The wearer of a powered prosthetic knee switches it with one key on the front, and also kneels there. This cover holds the key in place and protects it. Depths run forward from the flat seat on the shin; heights are from the knee axis.

- Key: silicone, 16 × 18 mm, centred at height −2, face at depth 6.5. Its skirt, 21 mm wide at heights −4.5 to 9, reaches depth 3.9 and must be trapped.
- Circuit board on the seat: 30 mm wide, heights −13 to 6, 1 mm thick, with low parts on it.
- Wires enter the shin through a 9 × 7 mm opening at height −20.5.
- Two 2.5 mm locating holes, 12 mm each side, height −20.
- Kneeling, 1,000 N, must not press the key.
- Room: 54 mm wide, heights −30 to 14, depth 9.
- It must lift off for service. 200 a year.

A crowned front with a pocket behind it suits sintered PA12: no tool at 200 a year, and no draft.

The pad is about 50 mm wide and 40 mm high. Its crown stands 6.6 mm off the seat, and a rim round the key rises to 8 mm. The key's face thus lies 1.5 mm below the rim, and a knee rests on the rim. That keeps a hard, flat floor off the key. Carpet or soft ground can bulge more than 1.5 mm into the opening and press it, so the knee's controller must also ignore the key while the knee is bent. The opening clears the key by 0.3 mm all round.

The pocket is 4.2 mm deep. It takes the board and traps the key's skirt with 0.3 mm to spare, and a channel leads the wires down. Beside the rim, the front over the pocket's edge is only about 1 mm thick. This is the weak place, and kneeling has to be tested on it.

Two 2.1 mm pegs locate the pad while tape holds it, and a small notch in the lower edge lets a tool lift it.

The part in CadQuery (millimetres):

```python
"""Front pad. The origin is on the knee axis, z is up and the front is toward -y; the seat lies at y = -43.8."""

import cadquery as cq

PAD_SEAT_Y = -43.8
PAD = [(-21, 13, 7), (-26, -4, 30), (-22, -24, 4), (0, -29, 60), (22, -24, 4), (26, -4, 30), (21, 13, 7)]
PAD_CROWN, PAD_EDGE = -50.4, -46.2
KEY_Z, KEY_SIZE, KEY_RIM = -2, (16, 18, 6), (27, 28, 9)
KEY_RIM_Y = PAD_CROWN - 1.4
PAD_NOTCH = ((0, -27.6), 1, 1.6, 0.4)  # for lifting the pad
PAD_PEGS = [(-12, -20), (12, -20)]
BOARDS = {"keypad": (-15, -11, 15, 8)}


def outline(points):
    """A polygon of (u, v, corner radius)."""
    corners = [p[:2] for p in points]
    sketch = cq.Sketch().polygon(corners + corners[:1])
    for u, v, radius in points:
        sketch = sketch.reset().vertices(cq.selectors.NearestToPointSelector((u, v, 0))).fillet(radius)
    return sketch.reset()


def box(u0, v0, u1, v1, radius, depth):
    """A rounded block between two corners, from the seat toward the front."""
    return (
        cq.Workplane("XZ", origin=(0, PAD_SEAT_Y, 0))
        .center((u0 + u1) / 2, (v0 + v1) / 2)
        .rect(u1 - u0, v1 - v0)
        .extrude(depth)
        .edges("|Y")
        .fillet(radius)
    )


def patch(centre, width, height, radius, depth):
    """A rounded block about its centre, from the seat toward the front."""
    u, v = centre
    return box(u - width / 2, v - height / 2, u + width / 2, v + height / 2, radius, depth)


def along_x(points):
    """Extrudes a polygon drawn in (y, z) across the pad."""
    return cq.Workplane("YZ").polyline(points).close().extrude(30, both=True)


(u0, v0, u1, v1), key = BOARDS["keypad"], (0, KEY_Z)

pad = (
    cq.Workplane("XY", origin=(0, 0, -40))
    .moveTo(-27, PAD_EDGE)
    .threePointArc((0, PAD_CROWN), (27, PAD_EDGE))
    .lineTo(27, PAD_SEAT_Y)
    .lineTo(-27, PAD_SEAT_Y)
    .close()
    .extrude(70)
    .intersect(cq.Workplane("XZ", origin=(0, PAD_SEAT_Y, 0)).placeSketch(outline(PAD)).extrude(20))
    .cut(along_x([(PAD_CROWN - 0.5, -22), (PAD_EDGE, -29.5), (PAD_CROWN - 0.5, -29.5)]))
    .cut(along_x([(PAD_CROWN - 0.5, 11.5), (PAD_EDGE - 1, 14), (PAD_CROWN - 0.5, 14)]))
)

rim_base, rim_top = [
    cq.Sketch().rect(KEY_RIM[0] - 2 * less, KEY_RIM[1] - 2 * less).vertices().fillet(KEY_RIM[2] - less).reset()
    for less in (0, 2.5)
]
rim = (
    cq.Workplane("XZ", origin=(0, PAD_CROWN + 1.5, KEY_Z))
    .placeSketch(rim_base, rim_top.moved(cq.Location(cq.Vector(0, 0, PAD_CROWN + 1.5 - KEY_RIM_Y))))
    .loft()
)

pegs = cq.Workplane("XZ", origin=(0, PAD_SEAT_Y, 0)).pushPoints(PAD_PEGS).circle(2.1 / 2).extrude(-2)

result = (
    pad.union(rim)
    .cut(patch(*PAD_NOTCH, 20))
    .cut(patch(key, KEY_SIZE[0] + 0.6, KEY_SIZE[1] + 0.6, KEY_SIZE[2] + 0.3, 20))
    .cut(box(u0 - 0.5, KEY_Z + v0 - 0.5, u1 + 0.5, KEY_Z + 11.5, 3, 4.2))
    .cut(box(-5.5, -24, 5.5, 0, 2, 4.2))
    .union(pegs)
)
```
